One of two side plates, 13.5 mm apart, that carry a staple gun's mechanism. Positions are (x from nose front, z above sole). Forces are for the pair.

- Leaf springs: fulcrum pin (78, 58.3), 465 N up; 3 mm tail pin (113, 50), 310 N down; ears x 104–108, z 49–56.5.
- Lever: 4 mm pin (36, 63.5), 223 N down. Raised, its 3 mm pegs rest at (20.7, 61.5) and must slide back at 38.5°.
- More spacer pins: (113, 59.2), (14, 16), (140.6, 14.8). All four spacers have 2.5 mm ends.
- Driver wings: x 7.65–8.26, z 51.5–79.2.
- Front guide tabs: x 6.4–7.61, 5 mm high at z 19.5 and 37.
- Buffer seat tab: x 15.2–21.2, z 38.48–40; 1,500 N down.
- Magazine channel: 3 mm pegs at x 24, 70, 130, z 6.2; the front one locates.
- Housing: 4.4 mm pegs (64, 52.3), (82.5, 8.2); 6.5 mm boss (20, 24); 6.58 mm boss (98, 47.3); rib x 115–116.4, z 5.5–10.5. Its roof bears on the top edge: underside z 61.7 at x 78, 63.5 at x 100, 64.1 at x 117.
- Finger opening, walls included: x 31–139, from z 15 up to 44.5 at x 96 and 48 at x 50; corners R 15 at the front, R 7 at the lower rear.
- Staples visible at x 11–18, z 5.6–8.8.
- Rail stop: x 13, z 1.8–2.6.
- 200,000 a year.

Everything that must line up passes through this plate, so the outline and all holes are cut in one stroke of a compound die. The sheet is S355 steel, 0.91 mm thick, zinc plated.

Bearing pressure checks the thickness. The fulcrum pin puts 465/2/(2.5 × 0.91) = 102 MPa on its hole. The buffer seat's tab puts 750/(6 × 0.91) = 137 MPa on its slot for an instant. Both are well below the 355 MPa yield.

Slots are close where position matters. The front channel peg has a 3.05 mm hole, because it sets the track of the blade; the other two have 3.15 mm, so that they don't fight it. The leaf ears get a taller slot, which lets the springs lie slack until the tail pin goes in.

The notch for the housing's boss at (98, 47.3) is 6.8 mm wide and its top is at z 50.7. That leaves the 6.58 mm moulded boss 0.1 mm all round, as the front boss has. A 6.6 mm notch would leave 0.01 mm a side, which moulding scatter and plating use up.

Below the lever's pegs the edge slopes at 38.5°, so the raised lever can still slide back along it. A foot at the front reaches down to z 1.8 and stops the rail.

CAD program (CadQuery, mm):

```python
"""Chassis plate, drawn flat: the program's Y is the height z above the sole, and its Z the plate's thickness."""

import cadquery as cq
import math

FOOT_X = 6.4
TONGUE_PEGS, TONGUE_PEG_D = [(64, 52.3), (82.5, 8.2)], 4.6  # cast on the housing; they reach into the plates
NOSE_SCREWS = [(20, 24), (29.8, 80.5)]
BOSS_D = 6.2
GUIDE_T = 1.21
GUIDE_BACK = FOOT_X + GUIDE_T
CHANNEL_Z = (2.6, 11.35)
PEGS = [(x, 6.2) for x in (24, 70, 130)]
PEG_D = 3
RAIL_TRAVEL = 96
FLANGE_X = 13
LUG_L = 6
RAIL_STOP, KEY_T, KEY_Z = FLANGE_X + LUG_L + RAIL_TRAVEL, 1.4, (5.5, 10.5)  # a rib of the housing that stops the drawn rail, and keys the housing to the plate
PLATE_T = 0.91
PIN_D = 4
PIN_END_D = 2.5
REST_D = 3
PIVOT = (36, 63.5)
SWING = 32.5
SHIFT_ANGLE = 6
STROKE, OVERLIFT, OVERRUN = 12.9, 0.8, 2.5  # spare slot above for a late release, and below while the buffer gives
LEAVES = 4
LEAF_T = 1.21
LEAF_Z = 51.5
LEAF_EARS = (104, 108)
FULCRUM, REST = (78, LEAF_Z + LEAVES * LEAF_T + PIN_D / 2), (113, LEAF_Z - REST_D / 2)  # pins over and under the leaves
RIVETS = [FULCRUM, (113, 59.2), (14, 16), (140.6, 14.8)]  # shoulder pins that hold the plates together, and against both ends of the channel
WING_Z = (54, 65.5)
WING_SLOT = (WING_Z[0] - OVERRUN, WING_Z[1] + STROKE + OVERLIFT)
STOP_PEG = (22, 70)
STOP_DX, STOP_DY = STOP_PEG[0] - PIVOT[0], STOP_PEG[1] - PIVOT[1]
STOP_TURN, STOP_SLOPE = math.radians(SWING), math.radians(SWING + SHIFT_ANGLE)
STOP_AT = (PIVOT[0] + STOP_DX * math.cos(STOP_TURN) - STOP_DY * math.sin(STOP_TURN),
           PIVOT[1] + STOP_DX * math.sin(STOP_TURN) + STOP_DY * math.cos(STOP_TURN))
STOP_EDGE = [(x, STOP_AT[1] + (x - STOP_AT[0]) * math.tan(STOP_SLOPE) - PEG_D / 2 / math.cos(STOP_SLOPE), 1) for x in (27.5, 18.3)]
GUIDE_TABS = (19.5, 37)
TAB_L = 5
SEAT_T = 1.52
SEAT_X = (8.4, 28)
SEAT_Z = (32, 40)
SEAT_TAB = 6
BUFFER_X = sum(SEAT_X) / 2
ARM_TOP = 13.4  # of the plate beside the channel
PLATE = [(8.7, 1.8, 0.5), (FLANGE_X, 1.8, 0.4), (FLANGE_X, CHANNEL_Z[0]), (136, CHANNEL_Z[0], 1), (144.4, 12.5, 3), (144.4, 18.6, 3), (139, 18.6, 2),
         (133.8, ARM_TOP, 2), (40, ARM_TOP, 10), (28.5, 22, 10), (28.5, 42, 10), (41, 50, 10), (50, 49, 10), (60, 46.3, 10), (73, 45.5), (94.6, 45, 1),
         (94.6, 50.7, 3.2), (101.4, 50.7, 3.2), (101.4, 45, 1), (117.5, 45, 2), (117.5, 64.1, 2), (100, 63.45, 50), (78, 61.5, 50), (66, 60, 20), (44.5, 62.5, 2),
         (41.5, 70, 5), (27.5, 70, 2), *STOP_EDGE, (18.3, 72, 5), (13, 81.5, 2), (5.6, 81.5, 1), (2.6, 45, 100), (5, 12, 1), (8.7, 12, 0.5)]  # its top edge bears the housing's roof
PLATE_PEEP = (11, 18.5, 5, 10.5)
PLATE_HOLES = [(PIVOT, PIN_D + 0.1), (REST, REST_D + 0.1), (NOSE_SCREWS[0], BOSS_D + 0.5), *[(at, PIN_END_D + 0.1) for at in RIVETS],
               *[(at, TONGUE_PEG_D) for at in TONGUE_PEGS], (PEGS[0], PEG_D + 0.05), *[(at, PEG_D + 0.15) for at in PEGS[1:]]]  # the front peg sets the blade's track


def shape(corners):
    """A closed outline from corners (x, y), each with its radius if it is round."""
    points, ends = [cq.Vector(*c[:2]) for c in corners], []
    for k, (p, c) in enumerate(zip(points, corners)):
        come, go = (p - points[k - 1]).normalized(), (points[(k + 1) % len(points)] - p).normalized()
        reach = c[2] * math.tan(come.getAngle(go) / 2) if len(c) > 2 else 0
        ends.append((p - come * reach, p + go * reach, reach > 0))
    outline = cq.Workplane("XY").moveTo(ends[0][1].x, ends[0][1].y)
    for start, end, is_round in ends[1:] + ends[:1]:
        outline = outline.lineTo(start.x, start.y)
        if is_round:
            outline = outline.tangentArcPoint((end.x, end.y), relative=False)
    return outline.close()


def plate_windows():
    """Slots of the chassis plate: x from, x to, z from, z to. They take the driver, guide, seat, leaves and the housing's rib, and show the staples.
    Driver, guide and rib bear on the edge that their load pushes them to. The leaves' ears have room to lie slack until the rest pin is in."""
    return [(GUIDE_BACK, GUIDE_BACK + PLATE_T + 0.01, *WING_SLOT),
            *[(FOOT_X, GUIDE_BACK + 0.08, z - TAB_L / 2 - 0.05, z + TAB_L / 2 + 0.05) for z in GUIDE_TABS],
            (BUFFER_X - SEAT_TAB / 2 - 0.05, BUFFER_X + SEAT_TAB / 2 + 0.05, SEAT_Z[1] - SEAT_T, SEAT_Z[1] + 0.1),
            (LEAF_EARS[0] - 0.15, LEAF_EARS[1] + 0.15, LEAF_Z - 2.8, LEAF_Z + LEAVES * LEAF_T + 0.3),
            (RAIL_STOP - 0.1, RAIL_STOP + KEY_T, KEY_Z[0] - 0.15, KEY_Z[1] + 0.15), PLATE_PEEP]


openings = cq.Workplane("XY")
for x0, x1, z0, z1 in plate_windows():
    openings = openings.moveTo((x0 + x1) / 2, (z0 + z1) / 2).rect(x1 - x0, z1 - z0)
for at, diameter in PLATE_HOLES:
    openings = openings.moveTo(*at).circle(diameter / 2)

plate = shape(PLATE).extrude(PLATE_T).cut(openings.extrude(PLATE_T))

result = plate
```
